Dust and dripping water must stay out from under a drone's electronics cover. The seal lies between the cover's rim and a flat metal plate. Coordinates are in mm from the craft's centre.

- The rim's outer edge runs at x ±18.5 from y -22.6 to 25, then slants in to x ±14.5 at y 30. Its front corners are rounded at 4.5 and its rear ones at 3. The rim is 0.8 thick. At the front, a circuit board 19 wide passes out through it, its underside also 2.0 above the plate.
- Spacers and screws hold the rim 2.0 above the plate.
- Twelve motor leads of 0.9 diameter and eight lamp leads of 0.6 leave between rim and seal.
- An opening in the plate, 13 wide and centred on x 0, reaches back to y 27.8 and must stay clear.
- Air from -5 to 60 °C, IP51, 300 a year.

Leads have to cross this joint without notches in the rim, so the seal must be soft enough to close round them. Foam does that, and a laser cuts the ring from sheet without a die.

The ring is 2.8 mm thick and is squeezed to 2.0 mm, or by 29 %. Under a 0.9 mm lead it is pressed locally to about 1.1 mm and fills in on both sides.

The outer edge follows the rim. The ring is 2.2 mm wide, nearly three times the rim's thickness, which makes it easier to handle and to stick down. The spare 1.4 mm all lies inside the rim, so it is no help on the side where a ring laid off centre shifts inward: 0.3 mm off leaves 0.5 mm of the rim's thickness on foam there, and 0.8 mm off leaves none. The ring must therefore be laid within 0.3 mm of its place. At the rear the ring's width brings the inner edge to y 27.8, exactly to the opening in the plate. A wider ring would cover part of it, and so does this one if it is laid forward: 0.3 mm off covers 0.3 mm of an opening that must stay clear. The ring as drawn is therefore too wide and must be cut 1.8 mm wide. Its inner edge then lies at y 28.2, or at y 27.9 when laid 0.3 mm forward, and it is still 1.0 mm wider than the rim. How well the foam closes between neighbouring leads is to be shown by a dust test.

CAD program (CadQuery, mm):

```python
"""Cover gasket. Foam under the cover's rim, squeezed to the spacers' height; the leads are laid over it, and it closes round them."""

import cadquery as cq

BODY_X = 18.5
BODY_REAR = 30
COVER_FRONT = -22.6
GASKET_W = 2.2
GASKET_T = 2.8
COVER = [(BODY_X, COVER_FRONT, 4.5), (BODY_X, 25, 3), (14.5, BODY_REAR, 3)]


def contour(rows, height):
    """A plate with a closed outline through rows of x, y and corner radius."""
    plate = cq.Workplane("XY").polyline([row[:2] for row in rows]).close().extrude(height)
    for x, y, r in rows:
        if r:
            corner = cq.selectors.NearestToPointSelector((x, y, height / 2))
            plate = plate.edges("|Z").edges(corner).fillet(r)
    return plate


def both_sides(rows):
    """The whole outline, from its +X half."""
    return rows + [(-x, y, r) for x, y, r in reversed(rows)]


result = contour(both_sides(COVER), GASKET_T).faces("|Z").shell(-GASKET_W)
```
